At the root of a drone's folding spray boom, this part holds a 20 mm carbon tube and turns on an 8 mm pin between two plates 30 mm apart. The tube's axis crosses the pin's at right angles; on the inboard side other clamps leave 17 mm round the pin below its level and 19 mm above, the boom folds up by 94° until the tube's axis lies 14.7 mm from the upper clamp, and from 59 mm outward the bare tube must be free to lie in a saddle. Pushing 20 N down on the boom's end loads the pin with 160 N, a broken tube must be changed with a hex key, and rinsing water must not stand inside; 300 are needed a year.

The part is a pivot block that grows into a clamp collar, milled from 6061-T6 and anodised.

The block is 29.9 mm wide, so it turns between the plates with 0.1 mm of play and they can pinch it. Its inboard end is rounded to 12.8 mm about the pin, which clears the 17 mm limit. The square corner on top is 17.9 mm from the pin, but it comes inboard only above the pin, within the 19 mm there, and the folded block stops 14.7 - 12.8 = 1.9 mm from the upper clamp.

The collar is 25 mm outside with a 20.1 mm bore, 39 mm deep, and ends 48 mm from the pin. A 1.5 mm saw slit and two M3 screws through a lug close it on the tube, so a new tube needs no glue or drilling.

The tube stops on a shoulder 9 mm from the pin's axis. From there a 17 mm hole runs right through the block and lets water out. It leaves 6.45 mm of wall on each side for the pin, so 160 N presses with only 160 / (8 x 12.9) = 1.6 MPa.

The part in CadQuery (millimetres):

```python
"""Boom socket. The pin's and the tube's axes cross at the origin: x runs along the pin, z out along the tube, and y points down when the boom is spread."""

import cadquery as cq

CLEAR = {3: 3.4, 4: 4.5, 5: 5.5}
SLIT, SAW_D, SAW_OFFSET = 1.5, 40, 26.5  # clamp slits, the saw whose round end they show, and its distance from a 20 mm tube's axis
LEAD_IN = 0.5
FIT = 0.1  # play of the tube in its clamp, and of the block between the plates
TUBE_D = 20
COLLAR_D = 25
LUG_HALF = 5
LUG_REACH = 20.5
LUG_SCREW = 17
BOOM_PIN_D = 8
CHEEK_GAP = 30
BOOM_SOCKET_L, BOOM_SEAT, BOOM_DRAIN, BOOM_CLAMP_Z = 48, 9, 17, (31, 42)


def collar(d, half, reach, length, r=4.2):
    """A clamp collar: a cylinder with a lug toward y."""
    return (
        cq.Workplane("XY")
        .circle(d / 2)
        .extrude(length)
        .union(cq.Workplane("XY").box(2 * half, reach, length, centered=(True, False, False)))
        .edges("|Z")
        .edges(cq.selectors.BoxSelector((-half - 1, d / 4, -1), (half + 1, d / 2, length + 1)))
        .fillet(r)
        .edges("|Z and >Y")
        .fillet(1)
    )


def saw_cut(start, end):
    """The slit that the saw leaves while its centre runs from start to end, both (y, z), along z."""
    return (
        cq.Workplane("YZ")
        .center(start[0], (start[1] + end[1]) / 2)
        .slot2D(end[1] - start[1] + SAW_D, SAW_D, 90)
        .extrude(SLIT / 2, both=True)
    )


END_VIEW = cq.Workplane("YZ")  # outlines in y and z

r, half = COLLAR_D / 2, CHEEK_GAP / 2 - FIT / 2

block = (
    END_VIEW
    .moveTo(-r - 0.3, 0)
    .threePointArc((0, -r - 0.3), (r + 0.3, 0))
    .lineTo(r + 0.3, 4)
    .lineTo(LUG_REACH, r - 2)
    .lineTo(LUG_REACH, r)
    .lineTo(-r - 0.3, r)
    .close()
    .extrude(half, both=True)
    .edges("|X")
    .edges(cq.selectors.NearestToPointSelector((0, r + 0.3, 4)))
    .fillet(8)
)

socket = block.union(collar(COLLAR_D, LUG_HALF, LUG_REACH, BOOM_SOCKET_L - r).translate((0, 0, r)))

# tube seat and drain
socket = (
    socket.copyWorkplane(cq.Workplane("XY", origin=(0, 0, BOOM_SOCKET_L)))
    .pushPoints([(0, 0)])
    .cskHole(TUBE_D + FIT, TUBE_D + FIT + 2 * LEAD_IN, 90, depth=BOOM_SOCKET_L - BOOM_SEAT)
    .copyWorkplane(cq.Workplane("XY", origin=(0, 0, BOOM_SEAT)))
    .pushPoints([(0, 0)])
    .hole(BOOM_DRAIN, BOOM_SEAT + COLLAR_D)
)

socket = socket.cut(saw_cut((SAW_OFFSET, r + SAW_D / 2 + 1), (SAW_OFFSET, BOOM_SOCKET_L + 25)))

# clamp screws: clearance through the near half of the lug, M3 through the far half
screws = [(LUG_SCREW, z) for z in BOOM_CLAMP_Z]
socket = socket.cut(END_VIEW.pushPoints(screws).circle(CLEAR[3] / 2).extrude(LUG_HALF + 1))
socket = socket.cut(END_VIEW.pushPoints(screws).circle(3 / 2).extrude(-LUG_HALF - 1))

# boom pin
socket = (
    socket.copyWorkplane(cq.Workplane("YZ", origin=(half, 0, 0)))
    .pushPoints([(0, 0)])
    .cskHole(BOOM_PIN_D + 0.1, BOOM_PIN_D + 0.1 + 2 * LEAD_IN, 90)
)

result = socket
```
